Two LEDs at the back of a server drive tray must show at its front; this part brings their light forward inside the right rail. Positions in mm: y back from the tray's front, z from mid-height.

- LEDs at y 130.3, z 0.3 and 3.8.
- Symbols at y 0.25, z −3.15 and 3.15, seen through two tunnels 3.2 wide and 4.5 high that run back to y 24.6.
- Channel in the rail's inner face: 1.3 deep, z −0.9 to 5, open below at y 24 to 33.8 and 49 to 100. Nothing may stand out of it, because the drive passes there.
- Two pegs in the channel, 1.2 diameter, at y 44.8 and 47.2, z 2.05. Between them the channel's floor has a pocket for the gate's vestige, 2 diameter and 0.6 deep.
- From y 108 the face round the channel stands 0.2 further in. From y 120 the channel has a groove 0.9 deep above and below, behind a 0.6 lip.
- Screw recesses below the channel, 5.2 diameter, at y 37.3 and 113.9, z −4.5.
- The two lights must not mix noticeably.
- It must fit without tools or glue. V-0, 300,000 a year.

Clear polycarbonate V0, moulded in a polished tool, carries both lights in one piece. Two rods, each 2 mm high and 1.3 mm thick, fill the channel's depth and stay above the screw recesses. Between y 23 and 32.5 they spread to the symbols' heights. Their walls turn by 23° at most, so light running along the rod strikes them at 67° or more from square; polycarbonate reflects everything beyond about 39°.

The noses flare to 1.8 × 3.3 mm to light more of each symbol. They end at y 1.2, and the tails at 129.5, 0.8 mm from the LEDs.

Two ties join the rods. They are only 1 mm long, so little light crosses. The front tie sits between the pegs and fixes the pipe lengthwise. It also carries the gate, whose vestige, 0.5 proud at most, sinks into the pocket in the channel's floor. At the tail, a fin on each outer edge rides in on its ramp and snaps behind the lip.

CAD program (OpenSCAD, mm):

```openscad
// Light pipe. Lies flat: x along the rail, y up it.

$fn = 96;
eps = 0.01;

PLAY = 0.2;
PIPE_T = 1.3;
PIPE_Y = [1.2, 129.5];
PIPE_BEND = [23, 32.5];
PIPE_BEND_R = 12;
BEND_STEPS = 12;  // facets of each bend's arc
NOSE_T = 1.8;
NOSE_Y = [8, 16];  // the noses flare, and end centred behind the symbols
RODS = [[[-4.8, -1.5], [-0.7, 1.3]], [[1.5, 4.8], [2.8, 4.8]]];  // each rod's edges at its nose and along the rail
TIES = [46, 102];
TIE_L = 1;
PEG_Z = (RODS[0][1][1] + RODS[1][1][0]) / 2;
FIN_Y = [121, 124];  // barbs that ride in on their ramps and snap into grooves of the channel
FIN_H = 0.9;
FIN_BACK = 0.5;
FIN_LAND = 0.2;

function reverse(v) = [for (i = [len(v) - 1 : -1 : 0]) v[i]];

// One edge of a rod, from y = a at the nose up to y = b along the rail, with rounded bends.
function rod_edge(a, b) =
    a == b ? [[PIPE_Y[0], a], [PIPE_Y[1], b]] :
    let (
        slope = atan2(b - a, PIPE_BEND[1] - PIPE_BEND[0]),
        t = PIPE_BEND_R * tan(slope / 2),
        arc = [for (i = [0 : BEND_STEPS])
            let (w = slope * i / BEND_STEPS) PIPE_BEND_R * [sin(w), -cos(w)]]
    )
    concat(
        [[PIPE_Y[0], a]],
        [for (p = arc) [PIPE_BEND[0] - t, a + PIPE_BEND_R] + p],
        [for (p = reverse(arc)) [PIPE_BEND[1] + t, b - PIPE_BEND_R] - p],
        [[PIPE_Y[1], b]]
    );

// A flat rod that bends from its nose to its run along the rail.
module rod(nose, run) {
    linear_extrude(PIPE_T)
        polygon(concat(rod_edge(nose[0], run[0]), reverse(rod_edge(nose[1], run[1]))));
}

module ties() {
    for (y = TIES)
        translate([y - TIE_L / 2, PEG_Z - 1.5, 0])
            cube([TIE_L, 3, PIPE_T]);
}

module flare() {
    translate([0, RODS[1][0][1], 0])
        rotate([90, 0, 0])
            linear_extrude(RODS[1][0][1] - RODS[1][0][0])
                polygon([
                    [PIPE_Y[0], PIPE_T],
                    [PIPE_Y[0], PIPE_T - NOSE_T],
                    [NOSE_Y[0], PIPE_T - NOSE_T],
                    [NOSE_Y[1], 0],
                    [NOSE_Y[1], PIPE_T],
                ]);
}

module fin() {
    edge = RODS[1][1][1];
    translate([FIN_Y[0], 0, 0])
        rotate([90, 0, 90])
            linear_extrude(FIN_Y[1] - FIN_Y[0])
                polygon([
                    [edge - eps, FIN_BACK],
                    [edge + FIN_H, FIN_BACK],
                    [edge + FIN_H, FIN_BACK + FIN_LAND],
                    [edge + PLAY, PIPE_T],
                    [edge - eps, PIPE_T],
                ]);
}

union() {
    for (r = RODS)
        rod(r[0], r[1]);
    ties();

    flare();
    mirror([0, 1, 0]) flare();

    fin();
    translate([0, 2 * PEG_Z, 0]) mirror([0, 1, 0]) fin();
}
```
